An oil tank is filled through its 2 mm steel lid, and we need the neck for that opening. A strainer hangs in it and a screw cap closes it.

Take the lid's underside as datum, up positive. The hole is 25.5 mm. An M25 × 1.5 lock nut, 3.5 mm high, clamps the neck from above, and the cap uses the same thread. The strainer's sleeve is 18 mm in diameter and 80 mm long; its flange, 23 mm across and 1.5 mm thick, rests on the neck's top. The cap's skirt reaches 8 mm below its inner face, which presses on that flange. It must not touch the lock nut, and needs about four turns of thread.

Under the lid, a pump flange comes to within 15.7 mm of the neck's axis, and the edge of the tank's mouth to within 15.5 mm. The cap is opened by hand about once a week. We need 1,500 a year.

One M25 × 1.5 thread serves lock nut and cap, so the neck is a simple turned piece in free-cutting steel, zinc plated against handling and damp.

Its height follows from the stack. Lid and nut end at 5.5 mm. With the top at 13 mm, the cap's inner face is at 14.5 mm and its skirt ends at 6.5 mm, 1 mm above the nut. That leaves 6.5 mm of thread under the cap, about four turns with the chamfered one.

The bore is 18.4 mm, so the 18 mm sleeve slides in freely while the top edge carries the strainer's flange. The wall under the thread's root is 2.25 mm.

Below the lid a 29 mm flange takes the nut's clamping force and clears the pump by 1.2 mm and the edge of the tank's mouth by 1 mm. It is 9 mm high with a rounded lower edge, and its bore widens to 23 mm.

The part in build123d (millimetres):

```python
"""Filler neck."""

from build123d import *

M25 = (25, 1.5)
RELIEF = 1.5
NECK_D, NECK_L, NECK_MOUTH, NECK_ROUND = 29, 9, 23, 2.5
NECK_H, NECK_BORE = 13, 18.4
NECK_INSIDE = [(NECK_MOUTH, -NECK_L), (NECK_MOUTH, -3), (NECK_BORE, -1)]
DOWN = (Align.CENTER, Align.CENTER, Align.MAX)


def turned(*corners):
    """Half section about Z from (diameter, z) corners."""
    with BuildSketch(Plane.XZ) as section:
        with BuildLine():
            Polyline([(d / 2, z) for d, z in corners], close=True)
        make_face()
    return section.sketch


def root(thread):
    return thread[0] - 1.4 * thread[1]


def stud(thread, shoulder, tip, relief=RELIEF, neck=None):
    """Corners of an outside thread from its shoulder to its chamfered tip, with a relief groove unless relief is 0."""
    d, way, lead = thread[0], 1 if tip > shoulder else -1, 0.7 * thread[1]
    neck, start = neck or root(thread), shoulder + way * relief
    groove = [(neck, shoulder), (neck, start)] if relief else []
    return [*groove, (d, start), (d, tip - way * lead), (root(thread), tip)]


with BuildPart() as neck:
    Cylinder(NECK_D / 2, NECK_L, align=DOWN)
    fillet(neck.edges().group_by(Axis.Z)[0], NECK_ROUND)
    revolve(turned((0, 0), *stud(M25, 0, NECK_H, relief=0), (0, NECK_H)))
    revolve(turned((0, -NECK_L), *NECK_INSIDE, (NECK_BORE, NECK_H), (0, NECK_H)), mode=Mode.SUBTRACT)

result = neck.part
```
